This cap closes the rear of a 12 mm air cylinder, feeds it with air and rests against the machine. Datum: its outer face, z = 0, and the bore axis.

- The barrel is 29 mm square with a 12 mm bore, and has sensor slots on three sides (mouth 5.6, inside 6.8, floor 9.7 mm from the axis) that must run on through the cap.
- Four M7 screws on an 18 mm square: heads 9 mm across and 5.5 mm long, flush with z = 0; shank 14.5 mm, with 7.5 mm in the barrel.
- M5 port on the fourth side at z = 8, for a stud 5.4 mm long.
- 6 H9 hole for a machine pilot 3 mm long.
- O-ring 14 x 1 against the barrel's end.
- A stop pad, 10 x 7 x 3.6 mm with an 11 mm bead 0.9 mm long at its foot, its face 2.3 mm inside the barrel. It takes 470 N. A 6.4 mm nut and a stud reach 4.9 mm behind that face, and 0.9 mm more in a blow.
- 15 bar proof; 5,000 a year.

The screws fix the thickness: 5.5 mm of head and 14.5 − 7.5 = 7 mm of clamped metal make 12.5 mm. I saw the cap from a 6063 extrusion that already has the slots and a 1 mm port rib, then turn and mill the rest and anodise it. At 28.5 mm square it stays just inside the barrel's outline.

A spigot of 11.95 mm centres the cap. The pad sits in a 10.3 mm pocket, backed over its whole ring, with an 11.1 mm groove for its bead. Behind it a 7 mm room gives the nut and stud space, and leaves 3.9 mm of metal to the 4 mm deep pilot hole.

The 2 mm air passage lies at z = 9, one millimetre further in than the port, so that its full width opens into that room. The O-ring's groove is 0.75 mm deep and squeezes the 1 mm cord by a quarter. The recesses for the screw heads are open to the outside at all four corners.

CAD program (FreeCAD, mm):

```python
"""Rear cap."""

from math import sin, sqrt, tan

import FreeCAD as App
import Part
from FreeCAD import Vector

CAP_W = 28.5
CORNER = 9  # collar screws on an 18 mm square, the centres of the rounded corners
RIB_W, RIB_H = 9, 1
SLOT_SIDES = (90, 180, 270)
SLOT_FLOOR, SLOT_LIP = 9.7, 13.4  # T-slot for size 8 sensors, from the axis
SLOT_W, SLOT_MOUTH = 6.8, 5.6
PROFILE_R, PROFILE_CHAMFER = 0.3, 0.25
EDGE, LEAD = 0.3, 0.2
CORNERS = [(CORNER, CORNER), (-CORNER, CORNER), (-CORNER, -CORNER), (CORNER, -CORNER)]
BUFFER_T = 3.6
BUFFER_PROUD = 1
BUFFER_POCKET_D = 10.3
BEAD_GROOVE_D = 11.1
BEAD_GROOVE_W = 1
CAP_L = 12.5
RELIEF_D, RELIEF_L, RELIEF_TIP = 9.5, 5.5, 6.6
CAP_HOLE_D = 7.4
PORT_AT, PORT_FACE = 8, CAP_W / 2 + RIB_H
PORT_D = 5
PORT_CORE = 4.2
PORT_L = 7.6
PORT_DRILL_L = 9
PORT_MOUTH = 5.4
CENTRING_D, CENTRING_L = 6, 4  # 6 H9 for a mounting pilot
SPIGOT_D, SPIGOT_L = 11.95, 1.3
BUFFER_AT = CAP_L + SPIGOT_L + BUFFER_PROUD - BUFFER_T
CAP_GROOVE_D, CAP_GROOVE_W, CAP_GROOVE_L = 15.9, 1.5, 0.75  # in the face round the spigot; its outer wall holds the O-ring
PASSAGE_D, PASSAGE_AT = 2, 9
AIR_ROOM_D, AIR_ROOM_AT = 7, 7.9
X, Z = Vector(1, 0, 0), Vector(0, 0, 1)


def rounded_face(corners):
    """A face from (point, radius) pairs, each corner rounded to its radius."""
    arcs = []
    for i, (point, radius) in enumerate(corners):
        back = (corners[i - 1][0] - point).normalize()
        ahead = (corners[(i + 1) % len(corners)][0] - point).normalize()
        half_angle = back.getAngle(ahead) / 2
        reach = radius / tan(half_angle)
        middle = (back + ahead).normalize() * (radius / sin(half_angle) - radius)
        arcs.append((point + back * reach, point + middle, point + ahead * reach))
    edges = []
    for i, arc in enumerate(arcs):
        edges.append(Part.Arc(*arc).toShape())
        edges.append(Part.makeLine(arc[2], arcs[(i + 1) % len(arcs)][0]))
    return Part.Face(Part.Wire(edges))


def profile(width):
    """A rounded square with three sensor slots and the port rib."""
    half = width / 2
    shoulder = SLOT_LIP - (SLOT_W - SLOT_MOUTH) / 2
    rib = [(half, -RIB_W / 2 - RIB_H), (half + RIB_H, -RIB_W / 2), (half + RIB_H, RIB_W / 2), (half, RIB_W / 2 + RIB_H)]
    slot = [(SLOT_FLOOR, SLOT_W / 2), (shoulder, SLOT_W / 2), (SLOT_LIP, SLOT_MOUTH / 2), (half, SLOT_MOUTH / 2)]
    slot = [(x, -y) for x, y in reversed(slot)] + slot
    corners = []
    for side in (0,) + SLOT_SIDES:
        turn = App.Rotation(Z, side)
        for x, y in slot if side in SLOT_SIDES else rib:
            corners.append((turn.multVec(Vector(x, y, 0)), PROFILE_R))
        corners.append((turn.multVec(Vector(half, half, 0)), half - CORNER))
    return rounded_face(corners)


def cap_face(corners):
    """A cap's outer face: the profile less the room for the screws' heads, open toward these corners."""
    side, far = RELIEF_D / 2 / sqrt(2), CAP_W
    tip = RELIEF_TIP + 2 * side
    mouth = [(CORNER + side, CORNER - side), (tip, RELIEF_TIP), (far, RELIEF_TIP), (far, far), (RELIEF_TIP, far), (RELIEF_TIP, tip), (CORNER - side, CORNER + side)]
    mouth = [Vector(x, y, 0) for x, y in mouth]
    arc = Part.Arc(mouth[-1], Vector(CORNER - side, CORNER - side, 0), mouth[0]).toShape()
    relief = Part.Face(Part.Wire(Part.makePolygon(mouth).Edges + [arc]))
    face = profile(CAP_W)
    for corner in corners:
        face = face.cut(relief.rotated(Vector(), Z, 90 * CORNERS.index(corner)))
    return face.Faces[0]


def cap_blank(open_corners):
    """The cap without its pilot hole: spigot, O-ring groove, the buffer's pocket, air room, screw holes, port and air passage."""
    end = CAP_L + SPIGOT_L
    outer = cap_face(open_corners).extrude(Vector(0, 0, RELIEF_L))
    outer = outer.makeChamfer(PROFILE_CHAMFER, [e for e in outer.Edges if e.CenterOfMass.z < 0.01])
    inner = profile(CAP_W).translated(Vector(0, 0, RELIEF_L)).extrude(Vector(0, 0, CAP_L - RELIEF_L))
    spigot = Part.makePolygon([
        Vector(0, 0, CAP_L),
        Vector(SPIGOT_D / 2, 0, CAP_L),
        Vector(SPIGOT_D / 2, 0, end - LEAD),
        Vector(SPIGOT_D / 2 - LEAD, 0, end),
        Vector(0, 0, end),
        Vector(0, 0, CAP_L),
    ])
    spigot = Part.Face(spigot).revolve(Vector(), Z, 360)
    cap = outer.multiFuse([inner, spigot]).removeSplitter()

    at = Vector(0, 0, CAP_L - CAP_GROOVE_L)
    groove = Part.makeCylinder(CAP_GROOVE_D / 2, CAP_GROOVE_L, at)
    groove = groove.cut(Part.makeCylinder(CAP_GROOVE_D / 2 - CAP_GROOVE_W, CAP_GROOVE_L, at))
    cuts = [groove]
    for x, y in CORNERS:
        cuts.append(Part.makeCylinder(CAP_HOLE_D / 2, CAP_L, Vector(x, y, 0)))

    # buffer's pocket, bead groove and air room
    pocket_r = BUFFER_POCKET_D / 2
    cuts += [
        Part.makeCylinder(pocket_r, end - BUFFER_AT, Vector(0, 0, BUFFER_AT)),
        Part.makeCone(pocket_r, pocket_r + EDGE, EDGE, Vector(0, 0, end - EDGE)),
        Part.makeCylinder(AIR_ROOM_D / 2, end - AIR_ROOM_AT, Vector(0, 0, AIR_ROOM_AT)),
        Part.makeCylinder(BEAD_GROOVE_D / 2, BEAD_GROOVE_W, Vector(0, 0, BUFFER_AT)),
    ]

    # port and air passage
    port_edge = (PORT_MOUTH - PORT_D) / 2
    cuts += [
        Part.makeCylinder(PORT_CORE / 2, PORT_DRILL_L, Vector(PORT_FACE - PORT_DRILL_L, 0, PORT_AT), X),
        Part.makeCylinder(PORT_D / 2, PORT_L, Vector(PORT_FACE - PORT_L, 0, PORT_AT), X),
        Part.makeCone(PORT_D / 2, PORT_MOUTH / 2, port_edge, Vector(PORT_FACE - port_edge, 0, PORT_AT), X),
        Part.makeCylinder(PASSAGE_D / 2, PORT_FACE, Vector(0, 0, PASSAGE_AT), X),
    ]
    for tool in cuts:
        cap = cap.cut(tool)
    return cap.removeSplitter()


cap = cap_blank(CORNERS)
cap = cap.cut(Part.makeCylinder(CENTRING_D / 2, CENTRING_L))
cap = cap.cut(Part.makeCone(CENTRING_D / 2 + EDGE, CENTRING_D / 2, EDGE))

result = cap.removeSplitter()
Part.show(result)
```
